Wash liquid at about 1 bar has to cross a bay full of mains equipment, from a hose joint at the back to an acetal distribution block at the front. The block offers an M8 thread 12 mm deep behind a flat seat for an 8 × 12 × 1 mm PTFE ring, the first 1 mm of that depth bored out to 8.2 mm; take the ring's rear face as zero. A guard tube of 13 mm bore surrounds the run and ends at 203 mm. Outside it, a hose nipple with an M6 thread 8 mm long and its own sealing ring must be reachable with a spanner. The liquid may be buffer or mild cleaner, and nothing may corrode into it; 150 are needed a year.

No joint should lie among the mains parts, so one piece reaches all the way. It is turned from thick-walled 316 tube, which stands buffers and cleaners.

- **Outside:** 12 mm covers the whole sealing ring and leaves 0.5 mm all round in the guard tube, enough for a leak to run out.
- **Front end:** an M8 spigot 11 mm long draws the shoulder onto the ring. The thread stops 2 mm short of the shoulder, so that the shoulder seats first. A 0.8 mm chamfer starts it in the soft acetal.
- **Rear end:** the pipe is 212 mm long from the shoulder, so it stands 9 mm out of the guard tube and the nipple seals on its end face. Two flats 10 mm across on its last 8 mm take a second spanner, which holds the pipe while the nipple is turned. With only 1 mm of plain round standing out, nothing could hold it, and undoing the nipple could unscrew the spigot and open the inner joint. The M6 thread is 9.5 mm deep for the nipple's 8 mm, with 3 mm of wall around it and 2 mm beside the flats.
- **Bore:** 4 mm leaves 2 mm of wall under the M8 thread's crests.

The part in CadQuery (millimetres):

```python
"""Feed pipe. Leads the system liquid through the bay, so that the hose is coupled outside; z = 0 at the shoulder that bears on its sealing ring"""

import cadquery as cq

PITCH = {2: 0.4, 2.5: 0.45, 3: 0.5, 4: 0.7, 5: 0.8, 6: 1, 8: 1.25, 10: 1.5}  # metric coarse threads

DECK_REAR = 240
HOSE_DUCT_SEAT = 5
HOSE_DUCT_END = 439
FEED_D = 12
FEED_BORE = 4
FEED_SPIGOT = 11
FEED_SEAL = 1
FEED_SOCKET = 9.5
FEED_FLATS = (10, 8)  # across and long; a second spanner holds the pipe here while the nipple is turned
FEED_LENGTH = HOSE_DUCT_END + 1 + FEED_FLATS[1] - DECK_REAR + HOSE_DUCT_SEAT - FEED_SEAL


def threaded(body, m, depth):
    """A blind tapped hole in the top face, drilled two pitches past its thread."""
    pitch = PITCH[m]
    body = body.faces(">Z").workplane(origin=(0, 0, 0)).hole(m, depth)
    return body.faces(">Z").workplane(origin=(0, 0, 0)).hole(round(m - pitch, 1), depth + 2 * pitch)


r, bore = FEED_D / 2, FEED_BORE / 2
part = (
    cq.Workplane("XZ")
    .polyline([(bore, -FEED_SPIGOT), (3.2, -FEED_SPIGOT), (4, 0.8 - FEED_SPIGOT), (4, 0), (r, 0), (r, FEED_LENGTH), (bore, FEED_LENGTH)])
    .close()
    .revolve(360, (0, 0, 0), (0, 1, 0))
)

across, long = FEED_FLATS
flats = (
    cq.Workplane("XY", origin=(0, 0, FEED_LENGTH - long))
    .pushPoints([(0, s * (across + FEED_D) / 2) for s in (-1, 1)])
    .rect(FEED_D, FEED_D)
    .extrude(long)
)
part = part.cut(flats)

result = threaded(part, 6, FEED_SOCKET)
```
